Thirteen leads, 525 mm² in total section, rise through the middle of a robot's turning column and twist by 155 degrees each way. They need a fixed, smooth lining that also keeps gear grease out of the base. Datum: the underside of the base's deck, 50 mm above the base's foot face, where the part is put in from below, z up. The bore there is 62 mm, 20 mm long, with a 30 degree lead-in, and four M4 threads lie on a 76 circle at 45 degrees. Up to z = 130 a hub with a 64 mm bore turns round the part. A standard 60 x 80 x 8 lip seal, fixed in the turning column, runs on it from z = 133 to 141, at up to 110 deg/s. The column ends at about z = 150. Keep the filling below 40% of the section. Indoors; 400 a year.

The lip seal fixes the outside at 60 mm, which leaves 2 mm to the turning hub. A 50 mm bore is then filled by 525 / 1,963 = 27%, and the wall is still 5 mm. C45 tube, turned, gives the seal a smooth steel track.

The foot is stepped up to 62 mm over its first 16 mm. The seal's track has to pass through the base's bore during fitting, and the step gives it 1 mm all round, so it isn't scratched. An O-ring groove in the step, 58 mm at its floor, squeezes a 2.5 mm cord to 2 mm.

Below is a flange, 88 x 4 mm, with four 4.5 mm holes. The pipe is 150 mm long above it, and its top tapers to 56 mm over the last 6 mm to lead the seal's lip on. A lip seal for a 60 mm shaft needs an end of about 56 mm; on one of 58 mm the lip can catch and fold. The full track still ends 3 mm above the seal. Both ends of the bore are chamfered for the cables. Pilot, groove and track are cut in one chucking, so the seal runs true.

The model, in CadQuery:

```python
"""Cable pipe."""

import cadquery as cq

PLAY = 0.04                             # off a pilot's diameter
CLEAR = {3: 3.4, 4: 4.5, 5: 5.5, 6: 6.6, 8: 9, 10: 11, 12: 13.5}

PIPE_D, PIPE_BORE, PIPE_FLANGE, PIPE_FLANGE_T, PIPE_L = 60, 50, 88, 4, 150
PIPE_SCREWS, PIPE_RING_Z = 76, 10
PIPE_SEAT = 62
PIPE_SEAT_L = 18

PIPE_OUTSIDE = [(PIPE_FLANGE / 2, -PIPE_FLANGE_T), (PIPE_FLANGE / 2, 0), ((PIPE_SEAT - PLAY) / 2, 0), ((PIPE_SEAT - PLAY) / 2, PIPE_SEAT_L - 2),
                ((PIPE_D - PLAY) / 2, PIPE_SEAT_L), ((PIPE_D - PLAY) / 2, PIPE_L - 6), (PIPE_D / 2 - 2, PIPE_L)]       # the taper leads the seal's lip on
PIPE_INSIDE = [(PIPE_BORE / 2 + 1.5, PIPE_L), (PIPE_BORE / 2, PIPE_L - 1.5), (PIPE_BORE / 2, 3 - PIPE_FLANGE_T), (PIPE_BORE / 2 + 3, -PIPE_FLANGE_T)]
PIPE_GROOVE_W = 3.15

groove = (
    cq.Workplane("XY", origin=(0, 0, PIPE_RING_Z - PIPE_GROOVE_W / 2))
    .circle((PIPE_SEAT + 1) / 2)
    .circle((PIPE_SEAT - 4) / 2)
    .extrude(PIPE_GROOVE_W)
)

screws = (
    cq.Workplane("XY", origin=(0, 0, -PIPE_FLANGE_T))
    .polarArray(PIPE_SCREWS / 2, 45, 360, 4)
    .circle(CLEAR[4] / 2)
    .extrude(PIPE_FLANGE_T + 0.5)
)

result = (
    cq.Workplane("XZ")
    .polyline(PIPE_OUTSIDE + PIPE_INSIDE)
    .close()
    .revolve(360, (0, 0, 0), (0, 1, 0))
    .cut(groove)
    .cut(screws)
)
```
